Holder for the lens and sensor of a drone's video camera, which the pilot tilts by hand. Datum: the tilt axis on the centre line; sizes run along the lens axis unless stated.

1. Lens: M6 × 0.35 thread from 3.5 ahead to 1.6 behind; head 10 across. Allow 0.5 for focusing.
2. Sensor board: 10 × 10, bonded on. Its 3.8 mm square chip stands 0.8 proud, and the chip's face must be 3.8 behind.
3. It sits between two flat walls 15.4 apart. A 2 mm thread-forming screw comes through each wall on the tilt axis, to 3.6 from the centre line. Friction on the walls holds the angle.
4. Tilt: level to 35° up, stopped at both ends by lugs above, 5.3 to 7.7 from the centre line. With the camera level, the lugs' lower corners are 0.8 behind and 5.6 up, and 4.2 behind and 4.4 up.
5. The whole camera weighs about 2.6 g.
6. Yearly need: 3,000.

A small, light holder with side holes and a fine thread suits moulded ABS, which keeps its size and takes formed threads. The lens thread is tapped afterwards, since a 0.35 mm pitch would be hard to mould and unscrew.

The barrel is 9 mm across, 1.5 mm thick round the thread, and runs from 3 ahead to 4.6 behind. The front face leaves 0.5 mm under the lens head for focusing. The rear face puts the chip where it must be. A 12.6 mm flange stiffens the front.

A web carries two side cheeks, 1.3 mm thick. Round each screw a 4.4 mm pad stands 0.2 mm proud, so the clamping force lands there and not on a cheek's edge. The 1.6 mm pilot holes give each screw about 4 mm of thread.

The cheeks' tops slope from front to back, so that they meet one lug corner at level and the other at 35°. The mould parts at the front face with 1° of draft, and two slides form pads and pilot holes.

The part in CadQuery (millimetres):

```python
"""Camera housing. x runs along the pivot, y is up."""

import math
import cadquery as cq

SLOPE = 18
ROOF_H = 20.8
CAGE_IN = 7.7
ROOF_SCREW_U = (-20.7, 20.5)
LUG_W = 3.6
LUG_T = 2
PIVOT = (-22.8, 20.3)
DRAFT = 1
TILT_RANGE = (0, 35)
LENS_THREAD = 6
HOUSING_ENDS, HOUSING_R, HOUSING_FLANGE, BARREL_R = (-3, 4.6), 6.3, 1.3, 4.5
CHEEK_T, CHEEK_PAD_D, CHEEK_PAD_H, CHEEK_LOW, WEB_W, PILOT_D, PILOT_L = 1.3, 4.4, 0.2, 3, 4.2, 1.6, 5.2


def sin(degrees):
    return math.sin(math.radians(degrees))


def cos(degrees):
    return math.cos(math.radians(degrees))


def tan(degrees):
    return math.tan(math.radians(degrees))


def sloped(u, w):
    """A place as (x, h): x toward the drone's tail, h above its base plate. u runs down the drone's sloping roof, under which the lugs lie, and w square to it."""
    return (u * cos(SLOPE) + w * sin(SLOPE), ROOF_H - u * sin(SLOPE) + w * cos(SLOPE))


def cheek_top(z):
    """Height of the housing's cheeks: at either end of the tilt range they meet a lower corner of the roof lug."""
    meets = []
    for tilt, u in zip(TILT_RANGE, (ROOF_SCREW_U[0] + LUG_W / 2, ROOF_SCREW_U[0] - LUG_W / 2)):
        x, h = (a - b for a, b in zip(sloped(u, -LUG_T), PIVOT))
        meets.append((x * cos(tilt) - h * sin(tilt), x * sin(tilt) + h * cos(tilt)))
    (z0, h0), (z1, h1) = meets
    return h0 + (h1 - h0) * (z - z0) / (z1 - z0)


(front, back), lean = HOUSING_ENDS, tan(DRAFT)
loss, face = (back - front) * lean, CAGE_IN - CHEEK_PAD_H

housing = (
    cq.Workplane("XZ")
    .polyline([(0, front), (HOUSING_R, front), (HOUSING_R - 0.05, front + HOUSING_FLANGE), (BARREL_R, front + HOUSING_FLANGE),
               (BARREL_R - loss, back), (0, back)])
    .close()
    .revolve(360, (0, 0, 0), (0, 1, 0))
)
web = (
    cq.Workplane("XY", origin=(0, 0, front))
    .rect(2 * face - 1, WEB_W)
    .extrude(WEB_W / 2 - front + 0.5, taper=DRAFT)
)
housing = housing.union(web)

for side in (-1, 1):
    front_section, back_section = (
        [(side * x, y) for x, y in ((face - CHEEK_T + less, less - CHEEK_LOW), (face - less, less - CHEEK_LOW),
                                    (face - less, cheek_top(z)), (face - CHEEK_T + less, cheek_top(z)))]
        for z, less in ((front, 0), (back, loss))
    )
    cheek = (
        cq.Workplane("XY", origin=(0, 0, front))
        .polyline(front_section).close()
        .workplane(offset=back - front)
        .polyline(back_section).close()
        .loft()
    )
    pivot_plane = cq.Workplane("YZ", origin=(side * CAGE_IN, 0, 0))
    pad = pivot_plane.circle(CHEEK_PAD_D / 2).extrude(-side * CHEEK_T / 2)
    pilot = pivot_plane.circle(PILOT_D / 2).extrude(-side * PILOT_L)
    housing = housing.union(cheek).union(pad).cut(pilot)

# M6 x 0.35 lens mount
lens_mount = cq.Workplane("XY", origin=(0, 0, front)).circle(LENS_THREAD / 2).extrude(back - front)
housing = housing.cut(lens_mount)

result = housing
```
